To pick a cucumber, a tool must first take hold of its stalk. This is the moving half of the grip, driven directly by a servo.

Datum: the servo's output face and axis; x forward, y toward the fixed finger, z away from the servo.
- Servo output: 20.5 mm across, four M2 threads on radius 8 at 45°, only 2 mm deep.
- Torque: 3.3 Nm at stall. Swing: 3° past closed to 35° open.
- A cutter lies ahead of x 15 and reaches z 4.3.
- A cover's floor lies at z 11.5, up to x 36.
- Fixed pad: its face at y 5, centred on x 80, z 9. On a 6 mm stalk the two pads must be parallel.
- Pad to carry: rubber, 20 x 8 x 2 mm.
- Wet, with plant sap. 10 a year.

With 6 mm of stalk and 2 mm of rubber, the pad's seat lies at y -3 when closed, parallel to the fixed pad. The arm starts at z 5, which clears the cutter by 0.7 mm, and is 6 mm thick, which leaves 0.5 mm to the cover's floor. Beyond x 44 it thickens to 8 mm, the pad's width, and it ends at x 90 with the pad.

The arm's sloping edge comes down to y -3 at x 69, 1 mm behind the pad, and runs level from there, so that the seat is flat under the whole pad. If it sloped on to the end of the arm's outline, x 82, it would stand 0.9 mm proud of the seat at the pad's rear end, x 70, and tilt the rubber.

At stall the pad presses with 3.3 / 0.08 = 41 N. The arm is weakest at x 40, about 10.5 mm deep: 1,650 / 109 = 15 MPa. PA12 takes that, and powder printing gives the stepped shape without a tool.

The hub is 11 mm high, and its screws may enter only 2 mm of thread. I sink their heads 2.8 mm, so that M2 x 10 screws go in 1.8 mm.

The part in build123d (millimetres):

```python
"""Jaw. On its servo's horn: x forward, y toward the fixed finger."""

import math
from collections import namedtuple
from build123d import *

PITCH = {2: 0.4, 2.5: 0.45, 3: 0.5, 4: 0.7, 5: 0.8, 6: 1, 8: 1.25}
CLEARANCE = {2: 2.4, 2.5: 2.9, 3: 3.4, 4: 4.5, 5: 5.5, 6: 6.6, 8: 9}
SUNK_HEAD = 2.24  # ISO 10642, times the thread
Z = Vector(0, 0, 1)
ON_BASE = (Align.CENTER, Align.CENTER, Align.MIN)
HORN = (20.5, 2)
HORN_SCREW_R = 8
JAW_REACH = 90
JAW_DROP = 5
JAW_T = 6
PAD = (8, 20, 2)
FINGER_Y = 7
Bore = namedtuple("Bore", "at along d depth through thread sink seat", defaults=(True, 0, 0, None))


def polar(r, angle, z=0):
    return Vector(r * math.cos(math.radians(angle)), r * math.sin(math.radians(angle)), z)


def ring_of(count, phase=0):
    return [phase + k * 360 / count for k in range(count)]


def frame(origin, z_dir=Z, x_dir=None):
    return Location(Plane(origin=origin, z_dir=z_dir, x_dir=x_dir))


def clear(at, along, size, depth, sunk=None, seat=None):
    """A screw's clearance hole; sunk: how far a countersunk head lies under the face."""
    return Bore(Vector(at), Vector(along), CLEARANCE[size], depth, sink=0 if sunk is None else SUNK_HEAD * size + 2 * sunk, seat=seat)


def section(points, plane=Plane.XY):
    """A polygon's sketch; a third number rounds that corner."""
    with BuildSketch(plane) as sketch:
        with BuildLine():
            Polyline(*[p[:2] for p in points], close=True)
        make_face()
        for x, y, radius in (p for p in points if len(p) > 2 and p[2]):
            fillet(sketch.vertices().sort_by_distance((x, y, 0))[0], radius)
    return sketch.sketch


def hole_shape(h):
    core = (h.d - PITCH[h.d] if h.thread and not h.through else h.d) / 2
    wall = [(h.d / 2, 0)]
    if h.sink:
        wall = [(h.sink / 2, 0), (h.d / 2, (h.sink - h.d) / 2)]
    if h.seat:
        wall = [(h.seat[0] / 2, 0), (h.seat[0] / 2, h.seat[1]), (h.d / 2, h.seat[1])]
    if core < h.d / 2:
        wall += [(h.d / 2, h.thread), (core, h.thread)]
    end = h.depth + (0.7 if h.through else 0)
    outline = [(0, -0.2), (wall[0][0], -0.2), *wall[not h.sink:], (core, end), (0, end + (0 if h.through else core * math.tan(math.radians(31))))]
    return Solid.revolve(Face(Wire.make_polygon([(r, 0, z) for r, z in outline])), 360, Axis.Z).moved(frame(h.at, h.along))


def drill(holes):
    add([hole_shape(h) for h in holes], mode=Mode.SUBTRACT)


def barrel(at, along, d, length, mode=Mode.ADD):
    with Locations(frame(at, along)):
        Cylinder(d / 2, length, align=ON_BASE, mode=mode)


def horn_screws(thick, seat=None):
    return [clear(polar(HORN_SCREW_R, t, thick), -Z, 2, thick, seat=seat) for t in ring_of(4, 45)]


def jaw_screws():
    return horn_screws(JAW_DROP + JAW_T, (4.4, 2.8))


face = FINGER_Y - 2 * PAD[2] - 6  # the pads hold a 6 mm stem
with BuildPart() as part:
    barrel((0, 0, 0), Z, HORN[0], JAW_DROP)
    barrel((0, 0, JAW_DROP), Z, HORN[0] + 4, JAW_T)
    extrude(section([(0, -9), (JAW_REACH - 8, face - 9), (JAW_REACH - 8, face), (JAW_REACH - PAD[1] - 1, face), (40, face + 3), (0, 9)], Plane.XY.offset(JAW_DROP)), amount=JAW_T, dir=Z)  # level from 1 behind the pad
    extrude(section([(44, -15), (JAW_REACH - 14, -15, 10), (JAW_REACH, face - 4, 2), (JAW_REACH, face), (44, face)], Plane.XY.offset(JAW_DROP)), amount=PAD[0], dir=Z)
    drill(jaw_screws())

result = part.part
```
